This is the cross member at the nose of an indoor robot of about 50 kg that drives at 0.3 m/s. It ties two lengthwise frame rails together, carries the bumper and houses three infrared rangers. We need one.

Measure from its middle. The frame rails lie under it, 25 mm wide, centred at ±187.5. A vertical M6 × 100 bolt at each of those points also clamps a 25 mm rail, a 12 mm spacer and a 25 mm bumper, which leaves you 30 mm of height.

The rangers sit at 0 and ±132 and look straight ahead. Each is 44.5 wide, 13 high and 13.5 deep. Two 2.9 mm tapping screws, 37 apart, run along its line of sight. Its socket reaches 12.4 mm below its middle and takes a plug from below. Knocks mustn't reach them. Two rubbing strips go on the front face, centred at ±66, with 2.9 mm tapping screws 29 to each side of their centres.

A closed tube does both jobs: it is stiff between the bolts, and the rangers can hide in it. I take 25 × 25 × 2 aluminium tube, sawn to 400 mm. The 21 mm inside takes a ranger 13.5 deep, slid in from the end.

Each ranger is screwed to the rear wall, so the driver has to come from the front. That sets the windows: 46 × 13 mm, wide enough to reach both screws at 37 pitch. They are milled in the front wall only, with 3.5 mm corners, and sit 3 mm above the middle, because the socket needs room below. A 10 mm hole in the bottom wall under each ranger lets its plug through.

The M6 bolts would crush a 2 mm wall. The top wall therefore has 10.2 mm holes over the 6.6 mm ones, so that a sleeve can drop in and stand on the lower wall. Pilot holes of 2.3 mm take the strips' screws between the windows.

CAD program (CadQuery, mm):

```python
"""Front rail. The infrared rangers look out through its windows, and are screwed to its rear wall through them.
x runs along it from one end, so that its middle lies at x = 200; the front faces -y, and z is up."""

import cadquery as cq

CLEAR = {2.2: 2.5, 2.9: 3.4, 3.9: 4.5, 2.5: 2.9, 3: 3.4, 4: 4.5, 5: 5.5, 6: 6.6, 8: 8.5, 10: 11}  # clearance holes
PILOT = {2.2: 1.75, 2.9: 2.3, 3.9: 3.1}  # holes for tapping screws
RAIL, RAIL_WALL, RAIL_CORNER, FRAME_HALF = 25, 2, 0.5, 200
RAIL_Y = FRAME_HALF - RAIL / 2
SLEEVE_HOLE = 10.2
RANGER_YS, RANGER_RISE, RANGER_WINDOW = (0, 132, -132), 3, (46, 13, 3.5)  # they lie in the front rail, so far over its middle; window: wide, high, corner
RANGER_PITCH, RANGER_SOCKET, RANGER_PLUG_HOLE = 37, (5, -12.4), 10  # the GP2Y0A21 pattern: its screws run along its line of sight
RAIL_STRIP = (82, (-29, 29))
RAIL_STRIP_Y = 66
BOTH = (1, -1)


def square_tube(length):
    """Along x, from 0."""
    inside = RAIL - 2 * RAIL_WALL
    return (
        cq.Workplane("YZ")
        .rect(RAIL, RAIL)
        .extrude(length)
        .edges("|X")
        .fillet(RAIL_CORNER)
        .cut(cq.Workplane("YZ").rect(inside, inside).extrude(length))
    )


through = [(FRAME_HALF + s * RAIL_Y, 0) for s in BOTH]
rangers = [(FRAME_HALF + y + s * RANGER_PITCH / 2, RANGER_RISE) for y in RANGER_YS for s in BOTH]
plugs = [(FRAME_HALF + y, RAIL / 2 - RAIL_WALL - RANGER_SOCKET[0] - 0.5) for y in RANGER_YS]
strips = [(FRAME_HALF + s * RAIL_STRIP_Y + y, 0) for s in BOTH for y in RAIL_STRIP[1]]
windows = [(FRAME_HALF + y, RANGER_RISE) for y in RANGER_YS]

top = cq.Workplane("XY", origin=(0, 0, RAIL / 2))
bottom = cq.Workplane("XY", origin=(0, 0, -RAIL / 2))
rear = cq.Workplane("XZ", origin=(0, RAIL / 2, 0))
front = cq.Workplane("XZ", origin=(0, -RAIL / 2, 0))

wide, high, corner = RANGER_WINDOW

result = (
    square_tube(2 * FRAME_HALF)
    .cut(top.pushPoints(through).circle(CLEAR[6] / 2).extrude(-RAIL))
    .cut(top.pushPoints(through).circle(SLEEVE_HOLE / 2).extrude(-RAIL_WALL))
    .cut(rear.pushPoints(rangers).circle(PILOT[2.9] / 2).extrude(RAIL_WALL))
    .cut(bottom.pushPoints(plugs).circle(RANGER_PLUG_HOLE / 2).extrude(RAIL_WALL))
    .cut(front.pushPoints(strips).circle(PILOT[2.9] / 2).extrude(-RAIL_WALL))
    .cut(cq.Workplane("XZ").pushPoints(windows).rect(wide, high).extrude(RAIL).edges("|Y").fillet(corner))
)
```
